This housing of an air gripper, 2,000 a year, holds a 17 mm vane chamber at 0.6 MPa. From its rear face, a 26 mm body closes it with a 2.2 mm spigot and M2.5 bolts on a 21.5 mm circle (90°, 210°, 330°); the vane takes the next 7.5 mm, 2 mm pins enter its floor 6.1 mm out at 15° and 165°, and the shaft (5.7 mm at its 5.6 × 1 O-ring) passes a 5 × 8 × 2.5 bearing to a 23 mm cam at 14.4, greased from the top, with rollers from 14.3. At 15.5 mm a 33 × 28 mm guide holder, rounded to 35.5 mm and recessed 25.4, takes M2 screws at ±12.7, ±8.2 mm and a 2 mm dowel at 8.8, −12; brackets on both sides and the underside use two M3 screws 10 mm apart with a 3 mm dowel between.

Chamber, bearing seat and cam room share one axis, so the piece is turned from 6061-T6 bar, then milled and drilled, and anodised. The neck is 26 mm like the body. Its 4.5 mm wall leaves 1 mm on each side of the M2.5 threads, below the chamfers at the mouth.

The bore's lead-in is 0.3 mm wide and 0.6 long, so seals slide in uncut, and the spigot then covers it. A 0.5 mm end wall separates the chamber from the O-ring. The ring has a closed groove, whose 0.3 mm front wall is also the bearing's shoulder, so air thrust on the ring never reaches the bearing.

The bracket holes lie 11.9 mm from the joint face, in the 4.5 mm of metal between chamber and cam room. A 3 mm hole there leaves 0.7 and 0.8 mm. All are blind, so a long screw stays out of the air. A plugged M2.5 hole in the top runs on as a grease channel in the cam room's floor.

The part in FreeCAD (millimetres):

```python
"""Adaptor. Z runs forward along the shaft from the rear face, and Y points to the top."""

import math
import FreeCAD as App
import Part
from FreeCAD import Vector

PITCH = {1.6: 0.35, 2: 0.4, 2.5: 0.45, 3: 0.5}  # ISO metric coarse
TAP_RUN_OUT = 2  # pitches of plain hole under a thread
DRILL_POINT = 0.3  # height of a 118 degree point, in diameters
MOUTH = 0.15  # chamfer on tapped and reamed holes
EDGE = 0.2
LEAD_IN = 0.3
PILOT_PLAY = 0.04
BODY_D = 26
BOLT_CIRCLE = 21.5
BOLT_ANGLES = (90, 210, 330)
BOLT_THREAD = 2.5
BOLT_THREAD_DEPTH = 6.2
CHAMBER_D, CHAMBER_LENGTH = 17, 7.5
CHAMBER_MOUTH, CHAMBER_LEAD = 0.3, 0.6  # wider than every seal that goes in
SPIGOT_LENGTH = 2.2
CHAMBER_DEPTH = SPIGOT_LENGTH + CHAMBER_LENGTH
FRONT_BEARING_D = 8
BEARING_WIDTH = 2.5
SEAT_PRESS = 0.01
FRONT_GLAND_D = 7.45
SHAFT_GLAND = 1.2
BACKUP_THICKNESS = 0.3
END_WALL, END_WALL_BORE, END_WALL_EDGE = 0.5, 6, 0.1  # between the chamber and the front O-ring
SEAT_DEPTH = BEARING_WIDTH + BACKUP_THICKNESS + SHAFT_GLAND
BLOCK_D, BLOCK_WIDTH, BLOCK_HEIGHT = 35.5, 33, 28
NECK_LENGTH, BLOCK_LENGTH, NECK_BLEND = 7.8, 7.7, 0.8
SIDE_THREAD, SIDE_DOWEL_D, SIDE_PITCH, SIDE_Z = 3, 3, 10, 11.9  # two M3 threads and a dowel hole 3 H7; a side bracket ends behind the rails
SIDE_ANGLES, SIDE_DEPTH, SIDE_DOWEL_DEPTH = (0, 180, 270), 6, 6.5
PLUG_X, PLUG_Z = 7, 13.6
PLUG_DEPTH, GREASE_DEPTH = 4, 7.5  # the hole runs on as a channel in the cam room's floor, to behind the tracks
PILOT_D, PILOT_HEIGHT = 25.4, 1
CAM_ROOM_D = 23.6
DOWEL_FIT_D = 2
DOWEL_FIT_DEPTH = 3.8
HOLDER_DOWEL = (8.8, -12)
ADAPTOR_LENGTH = NECK_LENGTH + BLOCK_LENGTH
CAM_ROOM_FLOOR = CHAMBER_DEPTH + END_WALL + SEAT_DEPTH
RAIL_SCREW_X, RAIL_SCREW_Y = 12.7, 8.2
RAIL_THREAD = 2
RAIL_THREAD_DEPTH = 4.8
SET_THREAD = 2.5
RAIL_SCREWS = [(x, y) for y in (-RAIL_SCREW_Y, RAIL_SCREW_Y) for x in (RAIL_SCREW_X, -RAIL_SCREW_X)]
STOP_PIN_R = 6.1
STOP_PIN_ANGLES = (15, 165)
STOP_PIN_FIT_DEPTH = 3.2


def polar(radius, angle):
    return radius * math.cos(math.radians(angle)), radius * math.sin(math.radians(angle))


def radial(angle, radius, z, across=0):
    """A place on the outside, with its Z pointing away from the shaft."""
    turn = App.Placement(Vector(0, 0, 0), App.Rotation(Vector(0, 0, 1), angle))
    return turn * App.Placement(Vector(radius, across, z), App.Rotation(Vector(0, 1, 0), 90))


def section(points):
    """Half of a round piece's section, from (radius, z) corners."""
    corners = [Vector(r, 0, z) for r, z in points]
    return Part.Face(Part.makePolygon(corners + corners[:1]))


def turned(points):
    return section(points).revolve(Vector(0, 0, 0), Vector(0, 0, 1), 360)


def tap_drill(thread, depth):
    """Diameter and full depth of the hole under a thread."""
    return thread - PITCH[thread], depth + TAP_RUN_OUT * PITCH[thread]


def drilled(diameter, depth, mouth=0.0):
    """The room of a blind hole below z = 0, with the drill's point."""
    r = diameter / 2
    rim = [(r + mouth, 0), (r, -mouth)] if mouth else [(r, 0)]
    return turned([(0, 0), *rim, (r, -depth), (0, -depth - DRILL_POINT * diameter)])


def tapped(thread, depth):
    """The room of a blind tapped hole below z = 0."""
    r, (core, deep) = thread / 2, tap_drill(thread, depth)
    return turned([(0, 0), (r + MOUTH, 0), (r, -MOUTH), (r, -depth), (core / 2, -depth), (core / 2, -deep), (0, -deep - DRILL_POINT * core)])


def stop_pins():
    return [polar(STOP_PIN_R, a) for a in STOP_PIN_ANGLES]


def adaptor_profile():
    """The adaptor's outside, its chamber, and its seats with the cam room, as (radius, z), each from the rear forward."""
    neck, r, pilot, end = BODY_D / 2, BLOCK_D / 2, (PILOT_D - PILOT_PLAY) / 2, ADAPTOR_LENGTH + PILOT_HEIGHT
    bore, gland, seat = END_WALL_BORE / 2, FRONT_GLAND_D / 2, (FRONT_BEARING_D - SEAT_PRESS) / 2
    wall, ledge, shoulder = CHAMBER_DEPTH + END_WALL, CHAMBER_DEPTH + END_WALL + SHAFT_GLAND, CAM_ROOM_FLOOR - BEARING_WIDTH
    outside = [(neck - MOUTH, 0), (neck, MOUTH), (neck, NECK_LENGTH), (r - EDGE, NECK_LENGTH), (r, NECK_LENGTH + EDGE),
               (r, ADAPTOR_LENGTH - MOUTH), (r - MOUTH, ADAPTOR_LENGTH), (pilot, ADAPTOR_LENGTH), (pilot, end - LEAD_IN), (pilot - LEAD_IN, end)]
    chamber = [(CHAMBER_D / 2 + CHAMBER_MOUTH, 0), (CHAMBER_D / 2, CHAMBER_LEAD), (CHAMBER_D / 2, CHAMBER_DEPTH),
               (bore + END_WALL_EDGE, CHAMBER_DEPTH), (bore, CHAMBER_DEPTH + LEAD_IN), (bore, wall)]
    seats = [(gland, wall), (gland, ledge), (bore, ledge), (bore, shoulder - END_WALL_EDGE), (bore + END_WALL_EDGE, shoulder), (seat, shoulder),
             (seat, CAM_ROOM_FLOOR - LEAD_IN), (seat + MOUTH, CAM_ROOM_FLOOR), (CAM_ROOM_D / 2, CAM_ROOM_FLOOR), (CAM_ROOM_D / 2, end)]
    return outside, chamber, seats


def side_places(across):
    """One hole of the mounting pattern on each of the three flats."""
    return [radial(a, (BLOCK_HEIGHT if a % 180 else BLOCK_WIDTH) / 2, SIDE_Z, across) for a in SIDE_ANGLES]


def from_rear(x, y, z):
    """A place whose Z points to the rear."""
    return App.Placement(Vector(x, y, z), App.Rotation(Vector(1, 0, 0), 180))


def placed(shape, places):
    return [shape.transformed(place.toMatrix()) for place in places]


outside, chamber, seats = adaptor_profile()
adaptor = turned([*outside, *seats[::-1], *chamber[::-1]])
shoulder = [e for e in adaptor.Edges if isinstance(e.Curve, Part.Circle)
            and abs(e.Curve.Center.z - NECK_LENGTH) < 1e-4 and abs(e.Curve.Radius - BODY_D / 2) < 1e-4]
adaptor = adaptor.makeFillet(NECK_BLEND, shoulder)
adaptor = adaptor.common(Part.makeBox(BLOCK_WIDTH, BLOCK_HEIGHT, 3 * ADAPTOR_LENGTH,
                                      Vector(-BLOCK_WIDTH / 2, -BLOCK_HEIGHT / 2, -1.5 * ADAPTOR_LENGTH)))

# From the rear: body bolts and the stopper's pins
holes = placed(tapped(BOLT_THREAD, BOLT_THREAD_DEPTH), [from_rear(*polar(BOLT_CIRCLE / 2, a), 0) for a in BOLT_ANGLES])
holes += placed(drilled(DOWEL_FIT_D, STOP_PIN_FIT_DEPTH, MOUTH), [from_rear(*place, CHAMBER_DEPTH) for place in stop_pins()])

# From the front: rail screws and dowel
holes += [tapped(RAIL_THREAD, RAIL_THREAD_DEPTH).translated(Vector(x, y, ADAPTOR_LENGTH)) for x, y in RAIL_SCREWS]
holes.append(drilled(DOWEL_FIT_D, DOWEL_FIT_DEPTH, MOUTH).translated(Vector(*HOLDER_DOWEL, ADAPTOR_LENGTH)))

# Mounting pattern on three flats, greasing hole on the fourth
holes += placed(tapped(SIDE_THREAD, SIDE_DEPTH), side_places(SIDE_PITCH / 2) + side_places(-SIDE_PITCH / 2))
holes += placed(drilled(SIDE_DOWEL_D, SIDE_DOWEL_DEPTH, LEAD_IN), side_places(0))
grease = tapped(SET_THREAD, PLUG_DEPTH).fuse(drilled(SET_THREAD - PITCH[SET_THREAD], GREASE_DEPTH)).removeSplitter()
holes += placed(grease, [radial(90, BLOCK_HEIGHT / 2, PLUG_Z, -PLUG_X)])

for hole in holes:
    adaptor = adaptor.cut(hole)

result = adaptor.removeSplitter()
Part.show(result)
```
